This shaft carries the turn of a panel switch's knob through a sealed bearing to the switching wheel. Positions run rearward from the bearing's rear shoulder.

- Knob: square socket, 6.08 mm, from −22.9 to −14.4 mm, one corner cut by 1.8 mm. An M3 screw enters the shaft's front end by 8 mm.
- Bearing: 8.24 mm bore, from −14.1 mm. Its last 2 mm before the shoulder widen to 10.4 mm for an 8 × 1.5 mm O-ring.
- The shoulder must stop the shaft from being pulled forward. Behind it the bore is 13.2 mm.
- Wheel: square socket, 7.08 mm, from 9.8 to 15.8 mm, with the same corner cut by 1.8 mm. The wheel pulls off rearward.
- Sockets and bearing narrow from these sizes by 0.6 degrees a side, away from the shoulder.
- Torque: 3 N m.
- Coolant reaches the front and must not pass, not even through the shaft.
- 100,000 a year.

The front square is the tightest spot. With its screw hole, 3 N m puts about 70 MPa of shear on it, roughly what conditioned glass-filled polyamide fails at. Die-cast zinc has ample reserve and comes out with both squares formed.

The squares are 6 and 7 mm at their thick ends, 0.08 mm under their sockets, and taper with them. Each has its keyed corner. The 8 mm journal tapers slightly to the front as draft. A 12 mm collar, 1.5 mm thick, bears on the shoulder, and the mould parts there.

A 5 mm core runs 24.5 mm in from the rear, which keeps the casting's walls thin. From the front a cored lead guides the drill; the M3 thread is tapped 9 mm deep. About 2 mm of solid zinc remains between the two holes, so coolant can't run through the middle. Tumbling takes off the flash.

CAD program (FreeCAD, mm):

```python
"""Drive shaft. z runs rearward from its front end; the bearing's shoulder is at z = 22.9."""

import math

import FreeCAD as App
import Part
from FreeCAD import Vector

DRAFT = 0.6
KNOB_HUB_L = 8.5
FRONT_SQUARE, JOURNAL_D, COLLAR_AT, COLLAR_D, COLLAR_L = 6, 8, 22.9, 12, 1.5
NECK_R, REAR_SQUARE, REAR_SQUARE_AT, SHAFT_L, SHAFT_BORE, SHAFT_BORE_L = 4.9, 7, 32.5, 38.4, 5, 24.5
KNOB_THREAD, KNOB_TAP_DRILL, KNOB_TAP_L, KNOB_DRILL_L = 3, 2.5, 9, 11
SQUARE_KEY = 1.8

Z = Vector(0, 0, 1)


def keyed_square(side, z, inset=0):
    """A square of the drive shaft. Its cut corner lets the knob or the wheel on in one position only."""
    h = side / 2 - inset
    r = 1 - inset
    c = h - r
    key = SQUARE_KEY - (2 - math.sqrt(2)) * inset
    return Part.Wire([
        Part.makeLine(Vector(-c, -h, z), Vector(c, -h, z)),
        Part.makeCircle(r, Vector(c, -c, z), Z, 270, 360),
        Part.makeLine(Vector(h, -c, z), Vector(h, c, z)),
        Part.makeCircle(r, Vector(c, c, z), Z, 0, 90),
        Part.makeLine(Vector(c, h, z), Vector(key - h, h, z)),
        Part.makeLine(Vector(key - h, h, z), Vector(-h, h - key, z)),
        Part.makeLine(Vector(-h, h - key, z), Vector(-h, -c, z)),
        Part.makeCircle(r, Vector(-c, -c, z), Z, 180, 270),
    ])


def drafted_square(side, z, end_z):
    """A keyed square that has its full size at z and narrows towards end_z."""
    inset = abs(end_z - z) * math.tan(math.radians(DRAFT))
    return Part.makeLoft([keyed_square(side, z), keyed_square(side, end_z, inset)], True, True)


def shaft_casting():
    neck_at = COLLAR_AT + COLLAR_L
    journal = Part.makeCone(JOURNAL_D / 2 - 0.15, JOURNAL_D / 2, COLLAR_AT - KNOB_HUB_L, Vector(0, 0, KNOB_HUB_L))
    collar = Part.makeCylinder(COLLAR_D / 2, COLLAR_L, Vector(0, 0, COLLAR_AT))
    neck = Part.makeCone(NECK_R, NECK_R - 0.2, REAR_SQUARE_AT - neck_at, Vector(0, 0, neck_at))
    shaft = journal.fuse(collar).fuse(neck)
    # the journal and the neck, where they meet the collar
    roots = [
        e for e in shaft.Edges
        if isinstance(e.Curve, Part.Circle)
        and min(abs(e.Curve.Radius - JOURNAL_D / 2), abs(e.Curve.Radius - NECK_R)) < 1e-4
    ]
    shaft = shaft.makeFillet(0.35, roots)

    front = drafted_square(FRONT_SQUARE, KNOB_HUB_L, 0)
    rear = drafted_square(REAR_SQUARE, REAR_SQUARE_AT, SHAFT_L)
    end_edges = [e for e in rear.Edges if all(abs(v.Z - SHAFT_L) < 1e-4 for v in e.Vertexes)]
    rear = rear.makeChamfer(0.3, end_edges)

    bore_end_r = SHAFT_BORE / 2 - SHAFT_BORE_L * math.tan(math.radians(1.2))
    bore = Part.makeCone(bore_end_r, SHAFT_BORE / 2, SHAFT_BORE_L, Vector(0, 0, SHAFT_L - SHAFT_BORE_L))
    return shaft.fuse(front).fuse(rear).cut(bore)


tap_drill = Part.makeCylinder(KNOB_TAP_DRILL / 2, KNOB_DRILL_L)
drill_tip = Part.makeCone(KNOB_TAP_DRILL / 2, 0, 0.3 * KNOB_TAP_DRILL, Vector(0, 0, KNOB_DRILL_L))
knob_thread = Part.makeCylinder(KNOB_THREAD / 2, KNOB_TAP_L).fuse(tap_drill).fuse(drill_tip)
shaft = shaft_casting().cut(knob_thread).removeSplitter()

result = shaft
Part.show(result)
```
